We need a right-angled hollow link for a robot's wrist. It hangs on the turning half of the forearm joint and houses the motor of the wrist joint. All sizes start where the wrist axis (z) crosses the forearm axis (x).

- Wrist drive: 70 mm across, pushed in from below, seam at z = −11, seat 19 mm deep, with screw heads in flutes just behind.
- Forearm joint's output: 70 mm across, seam at x = 112, seat 16 mm deep. A 0.15 mm slip strip lies under the band here.
- Both: six radial M3, 4.8 mm from the seam, at 45, 90, 150, 210, 270 and 315°; a 3 mm locating pin at 15° (angles run from x toward y at the drive, from z toward y at the output); a band 17 × 2 mm, 1 mm proud of the 80 mm tube.
- Cap over the drive's board: joint plane through z = 36.7, rising 7° toward x; opening 70.5 × 69 mm with 31 mm corners, from −31.5 to 39 mm along the plane, counted from the wrist axis. The cap has a round key, which needs a 6 mm notch, 1.5 mm deep, in the middle of the opening's +y side.

The joints give 40 N m at peak. Yearly need: 200. No die can be paid for.

At 40 N m this link is hardly loaded. The thinnest ring, 77.7 over 70 mm under the slip strip, sees about 2.5 MPa before its screw holes. What matters is a light shell with two true bores and a clean skin, without a die. I choose a cored sand casting in A356, painted.

The general wall is 4 mm, and 7 mm at the mouths leaves stock for boring. Only the mouths and the cap rim are machined.

The two mouths differ. The motor's has a 19 mm seat with a relieved bore behind it. The output's has a plain 16 mm seat, and its band groove is 0.3 mm smaller across, so that the strip brings it level. A notch 3.04 mm wide in each mouth takes the locating pin.

The cap snaps into a 1 mm groove, 2 mm below the rim's face, so no screw shows.

The part in CadQuery (millimetres):

```python
"""Wrist shell."""

import math
import cadquery as cq

FOREARM = 305  # J4 to J6
SEAM_5 = 193  # seam of the in-line joint, from J4
SEAM_BEND = 11  # the seams of J2, J4 and J6 lie so far off the arm's centre line

# the small module
TUBE = 80  # outside of the links at the joint
BAND = 17  # width of the green band
BORE = 70  # seat of the module in both links
LINK_SCREW_Z = 4.8  # radial screws on each side of the seam, under the band
LINK_SCREW_ANGLES = (45, 90, 150, 210, 270, 315)  # the wide gap leaves a driver room beside the link's tube
SPLINE_Z = 8  # seat of the circular spline
SPLINE_W = 6.5
CUP_SEAT = 16  # output cup

SEAM_GAP = 0.3  # each link stops so far short of the seam
BAND_GROOVE, BAND_ROOM = 1, 0.5  # the groove that two links form for the band: its depth, and the room at each side
WEAR_T = 0.15  # the band grips the motor's link, and slips on a PTFE strip round the other
LEAD_IN = 0.5
LINK_SCREW_SUNK = 0.25
CLOCK_PIN = 3
CLOCK_ANGLE = 15
CLOCK_NOTCH = (CLOCK_PIN + 0.04, 5)  # width, and depth from the seam
SHIELD_T = 2.5
FLANGE_T = 4
SEAT = TUBE - 2 * BAND_GROOVE  # under the band
MOTOR_Z = SPLINE_Z + SPLINE_W + SHIELD_T
COLLAR_Z = MOTOR_Z + 2

LENGTH = FOREARM - SEAM_5
CAP = (36.7, 7, -31.5, 39, 34.5, 31)
ROWS = [
    (40, 2, -38, 21, 40, 0, 0), (41, 6, -35, 51, 40, 0.03, 0), (43, 8, -13, 64, 41, 0.07, 0.1), (47, 8, 15, 61, 39, 0.1, 0.1),
    (51, 5, 40, 42, 35, 0.1, 0.1), (59, -5, 57, 40, 36, 0, 0), (68, -20, 69, 40, 39, 0, 0), (75, -40, 81, 40, 40, 0, 0)]
LINK_WALL, MOUTH_WALL, MOUTH_STOCK = 4, 7, 3  # as cast
DECK_T, DECK_FILLET, DECK_LIP, DECK_GROOVE = 5.5, 3, 2, (1, 2.5)  # rim under a cap, and the groove that its catches snap into
CAP_KEY = (6, 1.5)  # a round rib on one lip, and its notch, so that a cap goes on one way only: the notch's diameter and depth
CLEAR = 3.4
SUNK_HEAD = 6.72  # ISO 10642

# The link's two mouths: a frame on the seam whose z points into the link, band seat, depth of the module's seat,
# and size and depth of the bore behind it that clears the spline's screws.
MOUTHS = [
    (cq.Plane((0, 0, -SEAM_BEND), (1, 0, 0), (0, 0, 1)), SEAT, COLLAR_Z, BORE - 3, MOTOR_Z + FLANGE_T + 4.5),
    (cq.Plane((LENGTH, 0, 0), (0, 0, 1), (-1, 0, 0)), SEAT - 2 * WEAR_T, CUP_SEAT, 0, 0),
]

R = TUBE / 2
LINK_ROWS = [
    (R, -SEAM_BEND - MOUTH_STOCK, -R, -SEAM_BEND - MOUTH_STOCK, R, 0, 0),
    (R, -SEAM_BEND + 9, -R, -SEAM_BEND + 12, R, 0, 0),
    *ROWS,
    (LENGTH - 14, -R, LENGTH - 14, R, R, 0, 0),
    (LENGTH + MOUTH_STOCK, -R, LENGTH + MOUTH_STOCK, R, R, 0, 0),
]


def countersunk(depth):
    """The room of a countersunk screw whose head's top lies at the origin."""
    head, hole = SUNK_HEAD / 2, CLEAR / 2
    return (
        cq.Workplane("XZ")
        .polyline([(0, 1), (head + 0.45, 1), (head + 0.45, 0.45), (hole, hole - head), (hole, -depth), (0, -depth)])
        .close()
        .revolve(360, (0, 0, 0), (0, 1, 0))
        .val()
    )


def mouth_room(seat, deep, clear, end):
    """All that is machined off a mouth: face, band seat, lead-in and bores."""
    out, step, bore = R + 3, BAND / 2 + BAND_ROOM, BORE / 2
    behind = [(clear / 2, deep), (clear / 2, end), (0, end)] if clear else [(0, deep)]
    return (
        cq.Workplane("XZ")
        .polyline([
            (0, -6), (out, -6), (out, step), (seat / 2, step), (seat / 2, SEAM_GAP),
            (bore + LEAD_IN, SEAM_GAP), (bore, SEAM_GAP + LEAD_IN), (bore, deep), *behind])
        .close()
        .revolve(360, (0, 0, 0), (0, 1, 0))
        .val()
    )


def clock_notch():
    """The room of the notch in a mouth."""
    wide, deep = CLOCK_NOTCH
    return (
        cq.Workplane("XY")
        .box(TUBE / 2 - BORE / 2 + 2, wide, deep, centered=(False, True, False))
        .translate((BORE / 2 - 1, 0, 0))
        .rotate((0, 0, 0), (0, 0, 1), CLOCK_ANGLE)
        .val()
    )


def skin_point(along, round_):
    """A point of the skin: along counts rows, round_ runs from the heel (0) to the throat (pi)."""
    rows = LINK_ROWS
    i = min(max(int(along), 0), len(rows) - 2)
    u = along - i
    before = rows[i - 1] if i else [2 * a - b for a, b in zip(rows[0], rows[1])]
    after = rows[i + 2] if i + 2 < len(rows) else [2 * a - b for a, b in zip(rows[-1], rows[-2])]
    weights = ((1 - u) ** 3, 3 * u**3 - 6 * u**2 + 4, -3 * u**3 + 3 * u**2 + 3 * u + 1, u**3)
    tx, tz, hx, hz, wide, egg, full = (
        sum(w * v for w, v in zip(weights, column)) / 6 for column in zip(before, rows[i], rows[i + 1], after))
    c = math.cos(round_)
    return cq.Vector(
        tx + (hx - tx) * (1 + c) / 2,
        wide * math.sin(round_) * (1 + egg * c + full * c * c),
        tz + (hz - tz) * (1 + c) / 2)


def cast_wall(p):
    """The casting's wall at a point of its skin: it thickens gently toward the mouths."""
    near = 0
    for frame, _, deep, _, _ in MOUTHS:
        q = frame.toLocalCoords(p)
        away = math.hypot(3 * max(math.hypot(q.x, q.y) - TUBE / 2, 0), q.z)
        near = max(near, min((deep + 18 - away) / 18, 1))
    return LINK_WALL + (MOUTH_WALL - LINK_WALL) * near * near * (3 - 2 * near)


def skin(cast=False):
    """The link's outer body, or what lies inside the casting's wall: one half is lofted, and mirrored."""
    def at(along, round_, step=1e-4):
        p = skin_point(along, round_)
        if not cast:
            return p
        out = (skin_point(along + step, round_) - skin_point(along - step, round_)).cross(
            skin_point(along, round_ + step) - skin_point(along, round_ - step)).normalized()
        return p - out * cast_wall(p)

    turns, arcs = [math.pi * k / 12 for k in range(13)], []
    for k in range(3 * len(LINK_ROWS) - 2):
        ways = [
            cq.Vector(0, (at(k / 3, t + 0.001).y - at(k / 3, t - 0.001).y) * turns[1] / 0.002, 0)
            for t in (0, math.pi)]
        arcs.append(cq.Edge.makeSpline(
            [at(k / 3, t) for t in turns], tangents=ways, parameters=list(range(13)), scale=False))
    loft = cq.Solid.makeLoft([cq.Wire.assembleEdges([arc]) for arc in arcs])
    half = cq.Workplane(obj=loft).faces("not %PLANE").val()
    ends = [
        cq.Face.makeFromWires(cq.Wire.assembleEdges([arc, arc.mirror("XZ")]))
        for arc in (arcs[0], arcs[-1])]
    return cq.Solid.makeSolid(cq.Shell.makeShell([half, half.mirror("XZ"), *ends])).fix()


high, slope, x0, x1, wide, corner = CAP
cap_place = cq.Location(cq.Vector(0, 0, high), cq.Vector(0, 1, 0), -slope)


def above_cap(z):
    """All that lies higher than z over the cap's joint face."""
    return (
        cq.Workplane("XY", origin=(0, 0, z))
        .box(400, 300, 150, centered=(True, True, False))
        .val()
        .moved(cap_place)
    )


def cap_opening(grow, z, depth):
    """The opening under a cap, from z over the cap's joint face downward."""
    return (
        cq.Workplane("XY", origin=((x0 + x1) / 2, 0, z))
        .rect(x1 - x0 + 2 * grow, 2 * (wide + grow))
        .extrude(-depth)
        .edges("|Z")
        .fillet(corner + grow)
        .val()
        .moved(cap_place)
    )


# The link's skin and its cored room, up to the cap's joint face
outside = cq.Workplane(obj=skin()).cut(above_cap(0))
room = (
    cq.Workplane(obj=skin(cast=True))
    .cut(above_cap(-DECK_T))
    .faces(">Z")
    .edges()
    .fillet(DECK_FILLET)
)
wrist_shell = outside.cut(room)

for frame, seat, deep, clear, end in MOUTHS:
    place = frame.location
    wrist_shell = wrist_shell.cut(mouth_room(seat, deep, clear, end).moved(place))
    screw = countersunk(6)
    head = cq.Location(cq.Vector(seat / 2 - LINK_SCREW_SUNK, 0, LINK_SCREW_Z), cq.Vector(0, 1, 0), 90)
    for angle in LINK_SCREW_ANGLES:
        turn = cq.Location(cq.Vector(0, 0, 0), cq.Vector(0, 0, 1), angle)
        wrist_shell = wrist_shell.cut(screw.moved(place * turn * head))
    wrist_shell = wrist_shell.cut(clock_notch().moved(place))

wrist_shell = wrist_shell.cut(cap_opening(0, 1, DECK_T + 1.5))
wrist_shell = wrist_shell.cut(cap_opening(DECK_GROOVE[0], -DECK_LIP, DECK_GROOVE[1]))

# The key on one side of the cap's opening
cap_key = (
    cq.Workplane("XY", origin=((x0 + x1) / 2, wide + CAP_KEY[1] - CAP_KEY[0] / 2, 0))
    .circle(CAP_KEY[0] / 2)
    .extrude(DECK_T + 0.5, both=True)
    .val()
    .moved(cap_place)
)
wrist_shell = wrist_shell.cut(cap_key)

result = wrist_shell
```
